Two of these parts, identical, stand round a hot catalyst on top of a generator and keep hands off it. Heights run from the duct's top, distances from the catalyst's axis.

- Catalyst: 108 mm across, fixed to the exhaust pipe before this part is fitted.
- Duct top: M6 bolts come up from below, 57 mm out, at the middle of each of the four sides.
- Cap: a square lid with 140.6 mm inside its skirt, its underside at 582.5 mm. One M6 screw enters at the middle of each side, at 572.5 mm.
- Fan air rises inside and must get out along the height.
- No opening may admit a 12 mm finger.
- The duct's top is thin sheet, so weight counts.
- Sun, rain and radiant heat.
- 6,000 a year.

The catalyst is already in place, so a closed tube would have to be lowered over it. An L-shaped half comes in from the side, and two of them make a 140 mm square. The flat inner faces stand 14.5 mm from the catalyst.

Each half is 1.5 mm aluminium 5052, punched, folded and powder coated. It weighs about 0.7 kg, a third of the same piece in steel.

One edge has a 20 mm lap that goes behind the other half. Three clinch nuts in the lap take M6 bolts from outside, where a spanner reaches. Two feet, 25 mm deep and 80 mm long, hold nuts for the duct's bolts, and two more nuts near the top take the cap's screws.

Each face has a column of 24 louvres, opening downward by 6.5 mm, which lets the heat out but no finger in. The height is 581 mm, so the cap rests clear of the edge.

The model, in CadQuery:

```python
"""Stack shield. Two faces of a stack, and a lap that goes behind the other shield.

y runs up, from 290.5 mm above the duct's top; z runs inward from the first face's outside,
70 mm from the catalyst's axis. TOP is the duct's top: it, STACK_TOP, STACK_ZS and
STACK_LOUVRE_Z are heights above the ground.
"""

import cadquery as cq

TOP = 1393
T = 1.5  # panel sheet
DEPTH = 25
EDGE = 13
LOUVRE_L, LOUVRE_W, LOUVRE_H = 96, 14, 8
LOUVRE_PITCH, BANK, BANK_PITCH = 19.5, 6, 122
STACK_LOUVRE_Z = 1467
STACK = 140
STACK_TOP = 1977
CAP_H = 20
STACK_ZS, LAP_IN = (1417, 1677, 1937), 11
CLEAR = 7
CLINCH = 8.7

SHIELD_H = STACK_TOP - TOP - 2 * T
BEND = 2 * T  # outside radius
SIDE = (STACK - T) / 2
END = SHIELD_H / 2
MIDDLE = -T / 2  # the stack's centre line on the sheet
LAP_YS = [z - TOP - END for z in STACK_ZS]
CAP_Y = STACK_TOP - TOP - CAP_H / 2 - T - END


def tab(origin, normal):
    """A flange at the low end of a face, 80 long."""
    return (
        cq.Workplane(cq.Plane(origin=origin, xDir=(0, -1, 0), normal=normal))
        .moveTo(-BEND - 1, 0)
        .hLineTo(-BEND)
        .tangentArcPoint((BEND, BEND))
        .vLineTo(DEPTH)
        .hLine(-T)
        .vLineTo(BEND)
        .tangentArcPoint((-T, -T))
        .hLineTo(-BEND - 1)
        .close()
        .extrude(40, both=True)
    )


def banks(count, low):
    return [low + bank * BANK_PITCH + k * LOUVRE_PITCH for bank in range(count) for k in range(BANK)]


def hoods(face, ys, depth):
    """Wedges that stand out of the face, in rows at ys, sunk by `depth`."""
    return (
        cq.Workplane(face)
        .pushPoints([(0, -depth, y) for y in ys])
        .wedge(
            LOUVRE_L, LOUVRE_H, LOUVRE_W,
            LOUVRE_H, 0, LOUVRE_L - LOUVRE_H, 0,
            centered=(True, False, True),
        )
    )


# The sheet with its second face and its lap
shield = (
    cq.Workplane("XZ", origin=(0, END, 0))
    .moveTo(-SIDE, LAP_IN + 9)
    .vLineTo(BEND)
    .tangentArcPoint((BEND, -BEND))
    .hLineTo(SIDE - BEND)
    .tangentArcPoint((BEND, BEND))
    .vLineTo(STACK)
    .hLine(-T)
    .vLineTo(BEND)
    .tangentArcPoint((-T, -T))
    .hLineTo(-SIDE + BEND)
    .tangentArcPoint((-T, T))
    .vLineTo(LAP_IN + 9)
    .close()
    .extrude(SHIELD_H - BEND)
)
shield = shield.union(tab((0, -END, 0), (-1, 0, 0)))
shield = shield.union(tab((SIDE, -END, STACK / 2), (0, 0, -1)))

# Lap screws: clearance in the second face, clinch nuts in the lap
shield = shield.cut(
    cq.Workplane("YZ", origin=(SIDE, 0, 0))
    .pushPoints([(y, STACK - LAP_IN) for y in LAP_YS])
    .circle(CLEAR / 2)
    .extrude(-10)
)
shield = shield.cut(
    cq.Workplane("YZ", origin=(-SIDE, 0, 0))
    .pushPoints([(y, LAP_IN) for y in LAP_YS])
    .circle(CLINCH / 2)
    .extrude(8)
)

# Cap screws, one in each face
shield = shield.cut(
    cq.Workplane("YZ", origin=(SIDE, 0, 0))
    .center(CAP_Y, STACK / 2)
    .circle(CLINCH / 2)
    .extrude(-8)
)
shield = shield.cut(
    cq.Workplane("XY")
    .center(MIDDLE, CAP_Y)
    .circle(CLINCH / 2)
    .extrude(8)
)

# Clinch nuts for the duct's bolts, one in each tab
shield = shield.cut(
    cq.Workplane("XZ", origin=(0, -END, 0))
    .pushPoints([(STACK / 2 - EDGE + MIDDLE, STACK / 2), (MIDDLE, EDGE)])
    .circle(CLINCH / 2)
    .extrude(-8)
)

# Louvres that open downward
faces = [
    cq.Plane(origin=(MIDDLE, 0, 0), xDir=(1, 0, 0), normal=(0, 1, 0)),
    cq.Plane(origin=(SIDE, 0, STACK / 2), xDir=(0, 0, 1), normal=(0, 1, 0)),
]
rows = banks(4, STACK_LOUVRE_Z - TOP - END)
for face in faces:
    shield = shield.union(hoods(face, rows, 0)).cut(hoods(face, rows, T))

result = shield
```
